Two of these stand on the front of a cart's frame and carry a floating sweeper of 16 kg, so four are needed a year. Measure forward from the frame rail's front face and up from the road. The rail is flat from 250 to 315 mm high. Two link pins with M6 threads in their ends sit 180 mm forward, at 262 and 340 mm. A third pin, which stops the sweeper's fall, sits at 148 and 309.6 mm. A front cap is screwed on with M6 at the link pins and again 180 mm forward at 234 mm. Its top is at 362 mm, and its bends leave room up to 202 mm forward. Nearer the rail a cabinet pane, with its face 50 mm forward, hangs down to 324 mm. The sweeper's top plate is 171 mm high at work and may rise by 50 mm, no more. On the truck, knocks reach 3 g.

Knocks set the load: 16 × 9.81 × 3 / 2 = 235 N on each cheek, taken at the link pins 180 mm from the rail, so 42 N·m. A 4 mm S235 plate with a 65 mm high tail on the rail's flat has 4 × 65² / 6 = 2,817 mm³ there, hence 15 MPa. The tail is welded on.

Ahead of the tail the plate deepens to 141 mm. Its lower edge lies at 221 mm, exactly where the sweeper's top plate must stop, so no separate stop is needed. Corners where tail and body meet have 4 mm radii. Three 6.6 mm holes pass the pins' screws. The fourth, at 234 mm, is tapped M6 because no pin stands behind it. Laser cutting gives the whole outline in one step.

The model, in CadQuery:

```python
"""Hitch cheek. x runs to the rear from a line 45 mm ahead of the rail's front face, and y is the height over the road."""

import math
import cadquery as cq

CLEAR = {3: 3.4, 4: 4.5, 5: 5.5, 6: 6.6, 8: 9, 10: 11, 12: 13.5}  # ISO 273 medium
SHEET = 2
PLATE = 4
THICK_PLATE = 6
DECK = 322
TUBE_W = 45
TUBE_H = 75
TUBE_R = 5
UNDER = DECK - SHEET - TUBE_H
HITCH_FRONT = -165
HITCH_BACK = -22
HITCH_Z = (194, 362)
HOOD_TOP = 165
LINK_L = 100
LINK_T = 25
LINK_SLOPE = 10
LINK_Y = -135
LINK_Z = (262, 340)
FLOAT = (-15, 50)  # how far the sweeper can sink and rise
LINK_ANGLES = [math.asin(rise / LINK_L - math.sin(math.radians(LINK_SLOPE))) for rise in FLOAT]  # radians
FRONT_PINS = [(LINK_Y, z) for z in LINK_Z]
HITCH_SCREW = (LINK_Y, 234)  # under the pins, a third screw on each side holds the front cap
PIN_D = 12
STOP_PIN = (  # the upper link lands on it
    LINK_Y + 0.4 * LINK_L * math.cos(LINK_ANGLES[0]) + (LINK_T + PIN_D) / 2 * math.sin(LINK_ANGLES[0]),
    LINK_Z[1] + 0.4 * LINK_L * math.sin(LINK_ANGLES[0]) - (LINK_T + PIN_D) / 2 * math.cos(LINK_ANGLES[0]),
)
HANGER_Z = HOOD_TOP + THICK_PLATE


def panel(x0, x1, y0, y1):
    """A rectangular plate, by its edges."""
    return cq.Workplane("XY").center((x0 + x1) / 2, (y0 + y1) / 2).box(x1 - x0, y1 - y0, PLATE)


cheek = (
    panel(HITCH_FRONT + 2 * PLATE + 2, HITCH_BACK, HANGER_Z + FLOAT[1], HITCH_Z[1])
    .union(panel(HITCH_BACK, TUBE_W, UNDER + TUBE_R, UNDER + TUBE_H - TUBE_R))
    .edges("|Z")
    .filter(lambda e: abs(e.Center().x - HITCH_BACK) < 0.01)
    .fillet(PLATE)
)
cheek = (
    cheek.faces(">Z")
    .workplane(origin=(0, 0, 0))
    .pushPoints([*FRONT_PINS, STOP_PIN])
    .hole(CLEAR[6])
    .pushPoints([HITCH_SCREW])
    .hole(6)
)

result = cheek
```
